Design the core of a regulator's ABS hand knob: it passes up to 2.5 N·m to the stem and takes the clamping of the knob's nut, so that no plastic is squeezed. Taking the top of an M10 stop nut as zero, the stem's square, 7 mm across flats on an 8.6 mm round, runs from −1 to 5.2 mm, and an M6 locknut presses down from above through a 12 mm washer; the same clamping must lock the stop nut, which may be set up to 1 mm higher or lower on the stem. The plastic boss round the core is 19 mm in diameter, the temperature runs from −26 to 74 °C, and 1,000 are needed a year.

ABS would creep under a locknut and round off on a steel square, so the core is brass C360, turned from bar, knurled for the plastic to grip, and broached. A smooth core could turn in the plastic, so it has a straight knurl of 50 grooves, 0.8 mm apart and 0.4 mm deep, 13 mm over its crests. The knurl stops 1 mm short of both ends: the plain rims keep the plastic from sliding off endwise and, in the mould, from running along the grooves to the clamped faces. On 50 flanks of 0.4 × 5 mm, at a radius of 6.3 mm, 2.5 N·m presses the plastic with 2,500 / (6.3 × 100) = 4 MPa.

The length follows from the stop nut's setting. At 7 mm the core stands 0.8 to 2.8 mm above the end of the square, so the locknut always clamps the core and never bottoms on the stem. The square still engages over at least 4.2 mm. There, 2.5 N·m on four half flats of 2.5 × 4.2 mm, at a lever of 1.7 mm, gives 2,500 / (4 × 1.7 × 10.5) = 35 MPa on average.

The diameter is 13 mm. The 12 mm washer then rests on brass alone, 1.5 mm of metal remains at the corners of the square (1.1 mm under the knurl's grooves), and the boss keeps 3 mm of plastic all round.

The hole is 7.06 mm square, so it slides on by hand, and it goes right through for the broach.

The part in CadQuery (millimetres):

```python
"""Regulator hub. The knurled insert of a knob: it takes the stem's square."""

import cadquery as cq

STEM = dict(square=7, hub=7, hub_d=13)
KNURL = dict(grooves=50, depth=0.4, rim=1)  # straight, between plain rims
stem = STEM

hub = (
    cq.Workplane("XY")
    .circle(stem["hub_d"] / 2)
    .rect(stem["square"] + 0.06, stem["square"] + 0.06)
    .extrude(stem["hub"])
)

grooves = (
    cq.Workplane("XY", origin=(0, 0, KNURL["rim"]))
    .polarArray(stem["hub_d"] / 2, 0, 360, KNURL["grooves"])
    .polygon(4, 2 * KNURL["depth"])  # a corner points inwards and cuts a 90 degree groove
    .extrude(stem["hub"] - 2 * KNURL["rim"])
)
hub = hub.cut(grooves)

result = hub
```
